Two upright plates carry the leg of a hopping drone; this is the front one, 50 a year. Heights are measured down from the frame's underside, depths forward from the leg's axis.

- **Frame:** the top edge bears on it.
- **Brackets:** slots at depths of 5.4 to 7.9, roofed 1.5 down, with 3.5 mm pins at x = ±26.25, 5 down.
- **Guide blocks:** centred 138.2 and 194.5 down, 11.4 wide and 11.6 high. Each has a 10.3 mm square seat at depth 6.98, with pilots for four 1.6 mm screws on a 7.2 mm square. The rest of the block reaches depth 5.4.
- **Fixed crossbar:** 13.4 wide, to depth 6.9, from 200 to 208 down.
- **Moving crossbar:** its hub, 12 wide and reaching depth 4.5, travels between 128 and 43 down. Its arms reach x = ±34 and depth 2.

Landing pushes this plate upward with 32 N. Keep it light.

A long, thin plate in compression fails by buckling front to back, so depth matters more than area. I mill it from 2.28 mm 7075-T6: the inside is pocketed to a 0.8 mm skin, leaving a 1 mm rib round the edge.

Each 3.2 mm chord then buckles at about 65 N over the 130 mm from pin to upper guide, against its 16 N share. The skin alone would manage about 6 N. The pocket also gives the moving hub 2.5 mm of clearance.

The outline tapers from the brackets to an 11.4 mm waist between the guides, with triangular windows between zigzag diagonals. It widens to 13 mm at the lower guide, so that the seat fits between the ribs. The rib stops above the fixed crossbar, which needs the full depth.

The ears keep the full 2.28 mm to fill the brackets' slots, and an 8 mm radius leads them into the chords. The guides' screws pass through 1.7 mm holes.

The model, in build123d:

```python
"""Front truss plate. Heights in this program are measured up from the floor; the frame's underside is at FRAME_Z."""

from math import atan2, degrees, dist, radians, tan
from build123d import *

FORMING_HOLE = 1.7
FRAME_Z = 314.5
PLATE_T, SKIN_T, RIB_W = 2.28, 0.8, 1
POCKET_R = 1.9
CHORD_W, CHORD_LEAN, CHORD_TOP_X = 3.2, 6.7, 23.4
WINDOW_R, WINDOW_RADII = 0.85, {(0, 0): 4, (0, 1): 3, (1, 0): 1.8}  # (window, corner): a larger radius
NODES = [(-1, 311), (1, 311), (-1, 263), (1, 240.5), (-1, 212.5), (1, 199.5), (-1, 183.3), (1, 183.3)]  # side and height of the zigzag's corners
DIAGONAL_W = [0, 2.5, 2.5, 2.8, 1.8, 1.8, 0]
SHOULDER_W, SHOULDER_Z, WAIST_W, WAIST_Z, ANKLE_W = 15.4, (179.5, 174), 11.4, (171, 126.5), 13
WAIST_WINDOWS = [[(-3.2, 169), (-3.2, 159.5), (2.3, 169)], [(3.2, 166.3), (-3.2, 155.7), (3.2, 145.5)]]  # the lower two are these, turned about the waist's middle
WAIST_MIDDLE = 148.7
PIN_SPAN = 52.5
PIN_D = 3.5
PIN_DROP = 5
EAR_R, SPARE_X, SPARE_DROP, SPARE_D, SPARE_BOSS_R = 8, 8.9, 1.8, 0.9, 2.1
BRACKET_W = 9.5
BRACKET_H = 10
BRACKET_BRIDGE = 1.5
GUIDE_Z = (120, 176.3)
GUIDE_H = 11.6
GUIDE_SCREWS = 7.2
ROLLER_WINDOW = 3.7
GUIDE_UNDERSIDE = GUIDE_Z[0] - GUIDE_H / 2
LOWER_SEAT = 106.3
LOWER_ROOT = 6.7


def both_sides(right):
    """A symmetric outline from its right half."""
    return right + [(-x, y) for x, y in reversed(right)]


def corners_at(sketch, points):
    """The sketch's corners at these points and at their mirror images."""
    return [v for v in sketch.vertices() if any(dist((abs(v.X), v.Y), p) < 0.01 for p in points)]


def chord_x(z):
    """Outer edge of the truss at a height."""
    return CHORD_TOP_X - (FRAME_Z - z) * tan(radians(CHORD_LEAN))


def truss_window(k):
    """The triangle between three nodes, less the diagonals along two of its sides."""
    nodes = [(side * (chord_x(z) - CHORD_W), z) for side, z in NODES[k:k + 3]]
    with BuildSketch() as window:
        Polygon(*nodes[::NODES[k][0]], align=None)
        for a, b, width in zip(nodes, nodes[1:], DIAGONAL_W[k:]):
            if width:
                with Locations(a):
                    Rectangle(3 * dist(a, b), width, rotation=degrees(atan2(b[1] - a[1], b[0] - a[0])), mode=Mode.SUBTRACT)
        corners = [window.vertices().sort_by_distance(node)[0].center() for node in nodes]
        for n, corner in enumerate(corners):
            fillet(window.vertices().sort_by_distance(corner)[0], WINDOW_RADII.get((k, n), WINDOW_R))
        if k == 0:  # the top bar swells under the two spare holes
            with Locations((0, FRAME_Z - SPARE_DROP)), GridLocations(2 * SPARE_X, 0, 2, 1):
                Circle(SPARE_BOSS_R, mode=Mode.SUBTRACT)
            fillet(window.vertices().group_by(Axis.Y)[-1].filter_by(lambda v: abs(abs(v.X) - SPARE_X) < SPARE_BOSS_R), 2)
    return window.sketch


def truss_flank():
    """The corners of the plate's right edge, from the lower guide up to the taper."""
    return [(ANKLE_W / 2, WAIST_Z[1] - 2), (WAIST_W / 2, WAIST_Z[1]), (WAIST_W / 2, WAIST_Z[0]),
            (SHOULDER_W / 2, SHOULDER_Z[1]), (chord_x(SHOULDER_Z[0]), SHOULDER_Z[0])]


def truss_pocket():
    """What is milled down to the skin: all but the ears and the rib, which ends above the lower crossbar"""
    rib_end = GUIDE_UNDERSIDE + 0.3
    with BuildSketch(Plane((0, -FRAME_Z, 0))) as pocket:
        Polygon(*both_sides([(ANKLE_W / 2, LOWER_SEAT), *truss_flank(), (CHORD_TOP_X, FRAME_Z)]), align=None)
        fillet(corners_at(pocket, truss_flank()), 4)
        fillet(corners_at(pocket, [(CHORD_TOP_X, FRAME_Z)]), POCKET_R + RIB_W)
        offset(amount=-RIB_W)
        with Locations((0, rib_end)):
            RectangleRounded(ANKLE_W + 2 * POCKET_R + 1, rib_end - LOWER_SEAT + 1, POCKET_R, align=(Align.CENTER, Align.MAX))
    return pocket.sketch


def make_rear_truss_plate():
    """Outer face down; origin in the middle of the edge that bears on the frame."""
    ear_x, ear_under, ear_top = (PIN_SPAN + BRACKET_W) / 2, FRAME_Z - BRACKET_H, FRAME_Z - BRACKET_BRIDGE - 0.3
    step_x = (PIN_SPAN - BRACKET_W) / 2 - 0.4
    armpit = (chord_x(ear_under), ear_under)
    ankle = [(WAIST_W / 2, LOWER_SEAT), (ANKLE_W / 2, LOWER_SEAT + LOWER_ROOT)]
    head = [(ear_x, ear_under), (ear_x - 2, ear_top), (step_x, ear_top), (step_x - 1, FRAME_Z)]
    windows, pocket = [truss_window(k) for k in range(len(NODES) - 2)], truss_pocket()
    with BuildPart() as plate:
        with BuildSketch(Plane((0, -FRAME_Z, 0))) as side:
            Polygon(*both_sides(ankle + truss_flank() + [armpit] + head), align=None)
            fillet(corners_at(side, [armpit]), EAR_R)
            fillet(corners_at(side, truss_flank()), 4)
            fillet(corners_at(side, head[:1]), WINDOW_R)
            fillet(corners_at(side, head[1:3]), POCKET_R)
            add(windows, mode=Mode.SUBTRACT)
        extrude(amount=PLATE_T)
        with BuildSketch(Plane((0, -FRAME_Z, 0))) as waist_windows:
            for triangle in WAIST_WINDOWS:
                Polygon(*triangle, align=None)
                Polygon(*[(-x, 2 * WAIST_MIDDLE - z) for x, z in triangle], align=None)
            fillet(waist_windows.vertices(), WINDOW_R)
        extrude(amount=PLATE_T, mode=Mode.SUBTRACT)
        with BuildSketch(Plane.XY.offset(SKIN_T)):
            add(pocket)
        extrude(amount=PLATE_T, mode=Mode.SUBTRACT)
        with Locations((0, -PIN_DROP)), GridLocations(PIN_SPAN, 0, 2, 1):
            Hole(PIN_D / 2)
        with Locations((0, -SPARE_DROP)), GridLocations(2 * SPARE_X, 0, 2, 1):
            Hole(SPARE_D / 2)
        with Locations(*[(0, z - FRAME_Z) for z in GUIDE_Z]):
            Hole(ROLLER_WINDOW / 2)
            with GridLocations(GUIDE_SCREWS, GUIDE_SCREWS, 2, 2):
                Hole(FORMING_HOLE / 2)
    return plate.part


other_hand = make_rear_truss_plate()
with BuildPart() as plate:
    add(other_hand)
    mirror(about=Plane.YZ, mode=Mode.REPLACE)

result = plate.part
```
